- The arm stops a shaft-mounted servo gear motor from turning with its output. It ties the housing to an M10 pin on the machine's frame, parallel to the output shaft and 100 mm from its axis.
- Datum: the output axis and the housing's flat side face.
- On that face stands a 69.9 mm spigot, 2.5 mm high, inside six M6 threads on an 82 mm circle. Two of them lie at 90° to the line toward the pin.
- A rubber bush, 22 mm outside and 28 mm long, takes the pin. It reaches from 2.5 mm outboard to 25.5 mm inboard of the face.
- Up to 66 mm from the axis, the housing's foot fills the space more than 3.5 mm inboard of the face.
- Peak output torque is 72 Nm in either direction: 72 / 0.1 = 720 N at the pin.
- Sprayed with water, 0 to 40 °C.
- 4,000 a year.

A 720 N load that reverses all day has to pass from the pin to the housing. The arm is a 6 mm plate that tapers from a 94 mm hub to a 32 mm eye, die-cast in A380 and painted against the spray.

The hub's 70 mm bore fits over the spigot, which takes the side force. The six bolts share the torque: 72 Nm / (6 × 41 mm) = 293 N each. The ring round the bore is about 12 mm wide, just enough for their heads.

The plate is cranked 3.5 mm inward, so that its outer face meets the bush's outer end. From there the eye runs 28 mm inboard, past the end of the housing, and supports the bush over its full length with walls of 4 mm or more.

The eye's middle lies 11 mm off the plate's, so the load also twists the plate. At its narrow end that gives 3 × 720 × 11 / (44 × 6²) = 15 MPa, which is low for A380.

CAD program (OpenSCAD, mm):

```openscad
// Torque arm.

$fn = 192;

DRAFT = 2;  // the arm's casting draft
SPIGOT_D = 70;
LUG_CIRCLE = 82;
LUGS = [for (a = [0:60:300]) [LUG_CIRCLE / 2 * sin(a), LUG_CIRCLE / 2 * cos(a)]];
ARM = 100;
ARM_PLATE = 6;
ARM_HUB_D = 94;
ARM_CRANK = 3.5;
EYE_D = 32;
EYE = 28;
BUSH_D = 22;
CLEAR_6 = 6.6;  // clearance hole for M6
eps = 1;

// The arm's cranked inner face, raised by rise, as (along, out) points.
function arm_parting(rise) = [
    [-ARM, rise],
    [50, rise],
    [ARM - EYE_D / 2 - 1, rise - ARM_CRANK],
    [2 * ARM, rise - ARM_CRANK]
];

// A round post that narrows upwards by the draft.
module drafted_post(d, h) {
    cylinder(h = h, r1 = d / 2, r2 = d / 2 - h * tan(DRAFT));
}

module cast_torque_arm() {
    top = arm_parting(ARM_PLATE);

    intersection() {
        translate([0, 0, -ARM_CRANK - 1])
            hull() {
                drafted_post(ARM_HUB_D, 12);
                translate([ARM, 0, 0])
                    drafted_post(EYE_D, 12);
            }
        rotate([90, 0, 0])
            linear_extrude(height = 120, center = true)
                polygon(concat(arm_parting(-0.3), [for (i = [3:-1:0]) top[i]]));
    }

    // eye boss
    translate([ARM, 0, ARM_PLATE - ARM_CRANK - EYE])
        cylinder(h = EYE - ARM_PLATE, r1 = EYE_D / 2 - 0.9, r2 = EYE_D / 2 - 0.2);
}

difference() {
    cast_torque_arm();

    // spigot bore and the hub's machined face
    rotate_extrude()
        polygon([[0, -1], [49, -1], [49, 0], [SPIGOT_D / 2, 0], [SPIGOT_D / 2, 7], [0, 7]]);

    // lug screws
    for (p = LUGS)
        translate([p[0], p[1], -eps])
            cylinder(h = ARM_PLATE + 2 * eps, d = CLEAR_6);

    // bush
    translate([ARM, 0, ARM_PLATE - EYE - 5])
        cylinder(h = EYE + 5, d = BUSH_D);
}
```
